A test rover is driven through a cable that leaves it at the rear. A bought clamp grips the cable there, so that no pull reaches its plug. Design what carries the clamp.

Datum: the rear top edge of the frame's rear tube, at the vehicle's centre line. The tube is aluminium 6061, 40 mm wide, 60 high, with 3 mm walls and a level top. The clamp is 30 mm long along the cable, 37 across and 27 high. Two M6 bolts go down through it, 20 mm apart across the cable. It stands wholly behind the tube, so that its lock nuts can be reached from below, with the cable 70 mm to one side of the centre line. A stop button's base takes up the first 34 mm on that side.

Someone may trip over the cable: allow 300 N in any direction. Ash and rain. Two a year.

The clamp has to hang behind the tube, so this is a short cantilever. A flat plate does it, laser-cut from 6061-T6 and welded to the tube's top.

Its 80 mm of length is 40 on the tube, a 10 mm gap for the nuts, and 30 under the clamp. At 44 mm wide it carries the whole clamp and stays 14 mm clear of the stop button's base.

The worst pull is down and rearward at the clamp's rear end, 40 mm behind the tube and 16.5 above the plate's middle: 300 N × 43 mm over 44 × 6²/6 = 264 mm³ gives 49 MPa. A 4 mm plate would see 110 MPa, about all that welding leaves of this alloy's yield, so it is 6 mm thick. Two plain 6.6 mm holes take the bolts, and the corners are rounded to 3 mm.

The model, in CadQuery:

```python
"""Tether seat. Welded on the frame's rear tube. Its clamp takes the tether's pull off the plug, and pays it out between the wheels, 480 mm from the nearer.

x runs to the rear and z up. The origin lies on the tube's top, at its front edge and under the cable: 40 mm ahead of the datum and 70 to the side.
"""

import cadquery as cq

CLEAR = {3: 3.4, 4: 4.5, 5: 5.5, 6: 6.6, 8: 9, 10: 11, 16: 16.5, 20: 20.5, 22: 22.5, 27: 27.5}
TETHER_CLAMP = (30, 37, 13.5)
TETHER_BOLTS = (0, 20)
TETHER_SEAT = (80, 44)
TETHER_X = TETHER_SEAT[0] - TETHER_CLAMP[0] / 2
STATION_SEAT_T = 6


def grid_of(size, x=0, y=0):
    """Places at the corners of a rectangle; at two only if it has no width."""
    return [(x + a, y + b) for a in sorted({-size[0] / 2, size[0] / 2}) for b in sorted({-size[1] / 2, size[1] / 2})]


seat = (
    cq.Workplane("XY")
    .box(*TETHER_SEAT, STATION_SEAT_T, centered=(False, True, False))
    .edges("|Z")
    .fillet(3)
    .faces(">Z")
    .workplane(origin=(0, 0, STATION_SEAT_T))
    .pushPoints(grid_of(TETHER_BOLTS, TETHER_X))
    .hole(CLEAR[6])
)

result = seat
```
